A gearbox for a toy car needs its last intermediate gear, which must pass over the motor's pinion. All z heights run along this gear's fixed 2 mm pin, from the level of the motor's axis.

- Input: 13-tooth pinion, z 0.5 to 5.4. Output: 32-tooth wheel, z 5.6 to 7.5. Both turn on one parallel axis 11.25 away; module 0.5, 20 degrees, shifts +0.25 and -0.25.
- The motor's pinion, tip radius 3.125, lies at z 0 and points at this axis, ending 5.5 short of it.
- Below, a boss 3.8 across ends at z 1.4. Above, the case's bearing face is at z 7.8.
- 18 N mm, friction losses included, when the car's wheel is held; 245 rpm; greased.
- Yearly need: 200,000.

The wheel must pass above the motor's pinion, whose teeth reach z 3.125. I put its underside at 3.5, which leaves nearly 0.4 mm, and carry it on a hub 6.4 mm across that reaches down to z 1.5. The hub fits because the motor's pinion stops 5.5 mm from the axis.

The centres of 11.25 mm at module 0.5 ask for 45 teeth a pair: a 32-tooth wheel, 1.6 mm thick, and a 13-tooth pinion above it from z 5.1 to 7.7.

The pinion is the loaded end. Held at 18 N mm it pushes with 18 / 3.25 = 5.5 N on a 1.9 mm face, about 19 MPa with a form factor of 0.3. Acetal takes that, and it moulds in one piece with the wheel.

The pinion's upper tooth ends are chamfered, because the output wheel comes down over them at assembly. The 2.08 mm bore has lead-ins. The gear keeps 0.1 mm of play at either end.

The part in CadQuery (millimetres):

```python
"""Third gear."""

import math
import cadquery as cq

PIN_BORE = 2.08
LEAD_IN = 0.3
MODULE, PRESSURE_ANGLE = 0.5, 20
SHIFT, BACKLASH = 0.25, 0.1  # the pinions are shifted out and the wheels in; the backlash comes off the wheels
PINION_TEETH, WHEEL_TEETH = 13, 32
THIRD_HUB = 6.4
THIRD_Z = (1.5, 3.5, 5.1, 7.7)  # foot, wheel from and to, top of its pinion


def tooth_half_angle(teeth, shift, radius):
    """Half the angle that an involute tooth fills at that radius."""
    pressure, thinned = math.radians(PRESSURE_ANGLE), BACKLASH if shift < 0 else 0
    local = math.acos(min(MODULE * teeth / 2 * math.cos(pressure) / radius, 1))
    at_pitch = (math.pi / 2 + 2 * shift * math.tan(pressure) - thinned / MODULE) / teeth
    return at_pitch + (math.tan(pressure) - pressure) - (math.tan(local) - local)


def tip_radius(teeth, shift):
    return MODULE * (teeth / 2 + shift + 1)


def gear_outline(teeth, shift, z):
    """Involute teeth at height z, the first on the x axis."""
    tip = tip_radius(teeth, shift)
    root = tip - 2.25 * MODULE
    start = MODULE * teeth / 2 * math.cos(math.radians(PRESSURE_ANGLE))
    flank = [start + (tip - start) * f for f in (0, 0.4, 1)]

    def point(k, radius, side):
        angle = 2 * math.pi * k / teeth + side * tooth_half_angle(teeth, shift, radius)
        return radius * math.cos(angle), radius * math.sin(angle)

    outline = cq.Workplane("XY", origin=(0, 0, z)).moveTo(*point(-1, root, 1))
    for k in range(teeth):
        rise, fall = ([point(k, r, side) for r in flank] for side in (-1, 1))
        outline = (
            outline.lineTo(*point(k, root, -1))
            .lineTo(*rise[0])
            .threePointArc(rise[1], rise[2])
            .lineTo(*fall[2])
            .threePointArc(fall[1], fall[0])
            .lineTo(*point(k, root, 1))
        )
    return outline.close()


def spur_pinion(teeth, foot, top):
    """The ends of its teeth are chamfered at the top, where the next wheel drops into mesh."""
    tip = tip_radius(teeth, SHIFT)
    chamfer = (
        cq.Workplane("XZ")
        .polyline([(tip - 2 * LEAD_IN, top), (tip + 2 * LEAD_IN, top - 2 * LEAD_IN), (tip + 2 * LEAD_IN, top)])
        .close()
        .revolve(360, (0, 0, 0), (0, 1, 0))
    )
    return gear_outline(teeth, SHIFT, foot).extrude(top - foot).cut(chamfer)


def running_bore(foot, top):
    """A gear's bore on its pin, with a lead-in at each end."""
    r = PIN_BORE / 2
    return (
        cq.Workplane("XZ")
        .polyline([(0, foot), (r + LEAD_IN, foot), (r, foot + LEAD_IN), (r, top - LEAD_IN), (r + LEAD_IN, top), (0, top)])
        .close()
        .revolve(360, (0, 0, 0), (0, 1, 0))
    )


foot, under, face, top = THIRD_Z
hub = cq.Workplane("XY", origin=(0, 0, foot)).circle(THIRD_HUB / 2).extrude(under - foot)

result = (
    gear_outline(WHEEL_TEETH, -SHIFT, under)
    .extrude(face - under)
    .union(spur_pinion(PINION_TEETH, face, top))
    .union(hub)
    .cut(running_bore(foot, top))
)
```
